Needed 10,000 times a year, this wheel is the first reduction in a micro servo: a 10-tooth motor pinion, module 0.2 and shifted 0.3, drives it 4.4:1 at 5.5 mm centres with 5.5 mN·m at stall, and at up to 28,000 rpm. It sits on a steel pinion with a toothed stub of Ø2.38. Counting up from the bush face on which that stub's end runs, the stub's shoulder is at 0.7, the motor pinion spans −0.35 to 0.65, a fixed boss lies at −0.05 and the next wheel passes at 0.95; both gears float by 0.15. The output shaft, Ø2.5 here, stands 6.0 from the axis. Two other wheels in the servo have 44 teeth of module 0.2, shifted 0.17.

The ratio asks for 44 teeth, so I take the tooth form of the other two wheels. One drawn phosphor bronze rod then serves all three, and this one only has to be bored and parted off. Its tip of Ø9.27 passes the output shaft with 0.12 of air.

The load is small. The motor's 5.5 mN·m at a working radius of 1.02 is 5.4 N, or about 50 MPa over the 0.55 of shared face at module 0.2, before the tooth's form is counted. So the wheel can be thin, and height is scarce here. At 0.6 thick, against the shoulder, it lets the stub's end stand out by 0.1. The hard steel end then runs on the bush, not the bronze, and 0.25 is left below the next wheel.

The bore is a plain Ø2.3. The stub is 0.08 larger and cuts its own keys, so a sharp mouth would stand 0.04 a side in the way of its teeth. A 0.1 chamfer on the shoulder's side opens the mouth to Ø2.5 and leads the stub in. The program finds that edge as the face's inner outline, not as its smallest arc: that is the root of a tooth gap, of radius 0.11, and a chamfer there would bevel the gap and leave the bore sharp.

The model, in CadQuery:

```python
"""Wheel A."""

from math import acos, cos, pi, radians, sin, tan
import cadquery as cq

BREAK = 0.1


class Gear:
    def __init__(self, module, teeth, shift, backlash, pressure_angle=20):
        self.module = module
        self.teeth = teeth
        self.shift = shift
        self.backlash = backlash
        self.pressure_angle = pressure_angle

    @property
    def pitch_d(self):
        return self.module * self.teeth

    @property
    def tip_d(self):
        return self.pitch_d + 2 * self.module * (1 + self.shift)

    @property
    def root_d(self):
        return self.tip_d - 4.5 * self.module


WHEEL = Gear(0.2, 44, 0.17, 0.005)
WHEEL_A_T = 0.6
WHEEL_BORE_D = 2.3


def gear_outline(gear):
    """Involute teeth with round roots, one of them on +X; each flank is an arc through three points of the involute."""
    angle = radians(gear.pressure_angle)
    base_r, root_r, tip_r = gear.pitch_d / 2 * cos(angle), gear.root_d / 2, gear.tip_d / 2
    thickness = gear.module * (pi / 2 + 2 * gear.shift * tan(angle)) - gear.backlash
    fillet_r = root_r + gear.module / 4
    foot_r = max(base_r, fillet_r)
    middle_r = 0.55 * foot_r + 0.45 * tip_r

    def flank(r, side, tooth):
        roll = acos(min(base_r / r, 1))
        turn = side * (thickness / gear.pitch_d + tan(angle) - angle - tan(roll) + roll) + 2 * pi * tooth / gear.teeth
        return r * cos(turn), r * sin(turn)

    outline = cq.Workplane("XY").moveTo(*flank(fillet_r, -1, 0))
    for tooth in range(gear.teeth):
        if foot_r > fillet_r:
            outline = outline.lineTo(*flank(foot_r, -1, tooth))
        outline = (
            outline.threePointArc(flank(middle_r, -1, tooth), flank(tip_r, -1, tooth))
            .threePointArc(flank(tip_r, 0, tooth), flank(tip_r, 1, tooth))
            .threePointArc(flank(middle_r, 1, tooth), flank(foot_r, 1, tooth))
        )
        if foot_r > fillet_r:
            outline = outline.lineTo(*flank(fillet_r, 1, tooth))
        outline = outline.threePointArc(flank(root_r, 0, tooth + 0.5), flank(fillet_r, -1, tooth + 1))
    return outline.close()


# The bore's mouth, where the stub enters, is in the top face
result = (
    gear_outline(WHEEL)
    .extrude(WHEEL_A_T)
    .faces(">Z")
    .workplane(origin=(0, 0, WHEEL_A_T))
    .cskHole(WHEEL_BORE_D, WHEEL_BORE_D + 2 * BREAK, 90)
)
```
